- Body of a robot arm's large joint, with a link leaving at right angles.
- Datum: where barrel axis z and link axis x cross, mm.
- Drive cartridge, 110 across, enters from −z and bears at z = −29; its 92 motor passes on. Twelve M4 screws on a 102 circle engage 7; a 3 mm pin at x = 51 locates it.
- A turning flange has its face at z = −67; leave 2 to 2.5 for a seal ring.
- Cap, 125 across: the seam is tilted 25°, crosses z at 31 and rises toward the link. Its lip, 119.6 across, sits 3 deep; it is open toward the link, where it stops at x = 37.
- Link flange, 118 across, at x = 64.5: pilot 89.9 x 2, twelve M4 on a 103 circle engaging 7.2, 4 mm pin at y = 51.5.
- Boards inside are 96 across; cables pass to the link.
- Load: 118 N m lasting, 200 peak. IP54.
- 100 a year.

Two crossing barrels with a thick ring inside would waste most of a solid block. At 100 a year a sand casting in A356 with one core fits. The core reaches out through both barrel ends and the link port, which supports it in the mould.

The barrel is 125 mm outside, with a wall of 7.5 mm round the cartridge and 4.5 mm just above the ring. From z = −1 up to the seam a 120 mm bore for the cap's lip is milled, which leaves 2.5 mm at the back and sides, round the boards. Inside, a ring from z = −29 to −14 is the cartridge's shoulder. Its 15 mm depth takes the M4 threads blind, and its 93 mm bore lets the motor through.

The bores, the port face and the tilted seam are milled. The seam reaches z = 60 on the link side and so passes just over the 118 mm port, while the back opens low for the boards. The port has a 90 mm pilot bore round an 84 mm cable window. At 200 N m the worst link screw sees 4 x 200/(12 x 0.103) = 650 N.

The model, in CadQuery:

```python
"""Arm housing, with its port faced and tapped for a link flange."""

import math
import cadquery as cq

BREAK = 0.5  # lead-in chamfers
THREADS = {2.5: (0.45, 2.05, 2.9, 4.5), 3: (0.5, 2.5, 3.4, 5.5), 4: (0.7, 3.3, 4.5, 7), 5: (0.8, 4.2, 5.5, 8.5), 6: (1, 5, 6.6, 10), 8: (1.25, 6.8, 9, 13), 10: (1.5, 8.5, 11, 16)}
SLANT = 25
REGISTER_WALL = 2.5
REGISTER_FLOOR = -1
REGISTER_R = 12
TURN_GAP = 2.3
CLOCK_HOLE = (3.1, 5)
LINK_PIN = (4, 10)
LINK_FACE = 64.5
LINK_PCD = 103
LINK_SCREWS = 12
LINK_PILOT = (90, 2)


class JointSize:
    """One size of joint module. The origin is where the barrel's and the port's axes cross; +z is toward the cap, +x out of the port."""

    d = 125
    wall = 4.5
    port_d = 118
    port = 73.5  # axis to the face of a port that takes an output flange; this part's port ends at LINK_FACE
    out = 67  # origin to the face that the output flange bears on
    seam = 31  # where the cap's slanted seam crosses the axis
    top = 68
    blend = 3  # between barrel and port
    screw = 4
    window = 84
    room_flat = 52  # the wall is thicker from here on toward the port
    register_flat = 50  # where the cap's register ends toward the port
    ring_top = -14
    gear_face = -68
    gear = (110, 33, 102, 12)  # outside, length, screw circle, screws
    gear_out = (85, 11, 77, 16)  # diameter, height, screw circle, screws
    gear_screw_long = 35
    sleeve = (92, 6, 11)  # outside, flange, rear face

    end = -out + TURN_GAP
    room = d - 2 * wall
    register = d - 2 * REGISTER_WALL
    gear_back = gear_face + gear[1]
    shoulder = gear_back + sleeve[1]
    ring_bore = sleeve[0] + 1


LARGE = JointSize()


def drill(spots, d, depth):
    return spots.circle(d / 2).extrude(-depth)


def tap(spots, size, engaged):
    """A blind thread for a screw that goes in so far; thread and pilot run on 1.6 and 3.3 pitches."""
    pitch, core = THREADS[size][:2]
    thread = drill(spots, size, round(engaged + 1.6 * pitch, 1))
    return thread.union(drill(spots, core, round(engaged + 3.3 * pitch, 1)))


def housing_outside(j):
    """Barrel and port as cast, longer than they end up."""
    barrel = cq.Workplane("XY", origin=(0, 0, j.end - 10)).circle(j.d / 2).extrude(j.top - j.end + 20)
    port = (
        cq.Workplane(cq.Plane(origin=(0, 0, 0), xDir=(0, 0, 1), normal=(1, 0, 0)))
        .circle(j.port_d / 2)
        .extrude(j.port + 10)
    )
    return (
        barrel.union(port)
        .edges()
        .filter(lambda e: e.geomType() not in ("LINE", "CIRCLE"))
        .fillet(j.blend)
    )


def housing_core(j, reach):
    """The room inside, running out of all three ends so far"""
    front, ring_r, room, far = j.gear[0] / 2, j.ring_bore / 2, j.room / 2, j.top + reach
    core = (
        cq.Workplane("XZ")
        .moveTo(0, j.end - reach)
        .lineTo(front, j.end - reach)
        .lineTo(front, j.shoulder)
        .lineTo(ring_r, j.shoulder)
        .lineTo(ring_r, j.ring_top)
        .lineTo(room - 3, j.ring_top)
        .tangentArcPoint((room, j.ring_top + 3), relative=False)
        .lineTo(room, far)
        .lineTo(0, far)
        .close()
        .revolve(360, (0, 0, 0), (0, 1, 0))
        .cut(
            cq.Workplane("XY", origin=(j.room_flat, 0, j.ring_top))
            .box(j.d, j.d, 2 * far, centered=(False, True, False))
        )
    )
    # the cables' way into the port
    r, sill = j.window / 2, j.ring_top + 4
    half = math.sqrt(r**2 - sill**2)
    window = (
        cq.Workplane("YZ")
        .moveTo(-half, sill)
        .threePointArc((0, r), (half, sill))
        .close()
        .extrude(j.port + reach)
        .edges("|X")
        .fillet(6)
    )
    return core.union(window)


def register_bore(j):
    """The bore that takes the cap's lip."""
    r = j.register / 2
    half = math.sqrt(r**2 - j.register_flat**2)
    return (
        cq.Workplane("XY", origin=(0, 0, REGISTER_FLOOR))
        .moveTo(j.register_flat, half)
        .threePointArc((-r, 0), (j.register_flat, -half))
        .close()
        .extrude(j.top)
        .edges("|Z")
        .fillet(REGISTER_R)
    )


def housing(j, face):
    slope = math.tan(math.radians(SLANT))
    # front end, port face and slanted seam
    limits = (
        cq.Workplane("XZ")
        .polyline([(-j.d, j.end), (face, j.end), (face, j.seam + face * slope), (-j.d, j.seam - j.d * slope)])
        .close()
        .extrude(j.d, both=True)
    )
    lead_in = (
        cq.Workplane("XZ")
        .polyline([(0, j.end), (j.gear[0] / 2 + BREAK, j.end), (j.gear[0] / 2, j.end + BREAK), (0, j.end + BREAK)])
        .close()
        .revolve(360, (0, 0, 0), (0, 1, 0))
    )
    shoulder = cq.Plane(origin=(0, 0, j.shoulder), xDir=(1, 0, 0), normal=(0, 0, -1))
    cartridge_pin = cq.Workplane(shoulder).pushPoints([(j.gear[2] / 2, 0)])
    gear_screws = cq.Workplane(shoulder).polarArray(j.gear[2] / 2, 180 / j.gear[3], 360, j.gear[3])
    return (
        housing_outside(j)
        .cut(housing_core(j, 20))
        .intersect(limits)
        .cut(register_bore(j))
        .cut(drill(cartridge_pin, *CLOCK_HOLE))
        .cut(lead_in)
        .cut(tap(gear_screws, j.screw, j.gear_screw_long - j.gear[1] + j.gear_out[1] - j.sleeve[1]))
    )


LINK_SCREW_LONG = 10
LINK_SCREW_SEAT = 2.8
LINK_PIN_AT = (LINK_PCD / 2, 0)
LINK_PIN_DEEP = 6

blank = housing(LARGE, LINK_FACE)
port = cq.Workplane("YZ", origin=(LINK_FACE, 0, 0))
link_screws = port.polarArray(LINK_PCD / 2, 180 / LINK_SCREWS, 360, LINK_SCREWS)

result = (
    blank
    .cut(drill(port, LINK_PILOT[0], LINK_PILOT[1] + 0.5))
    .cut(tap(link_screws, 4, LINK_SCREW_LONG - LINK_SCREW_SEAT))
    .cut(drill(port.pushPoints([LINK_PIN_AT]), LINK_PIN[0], LINK_PIN_DEEP))
)
```
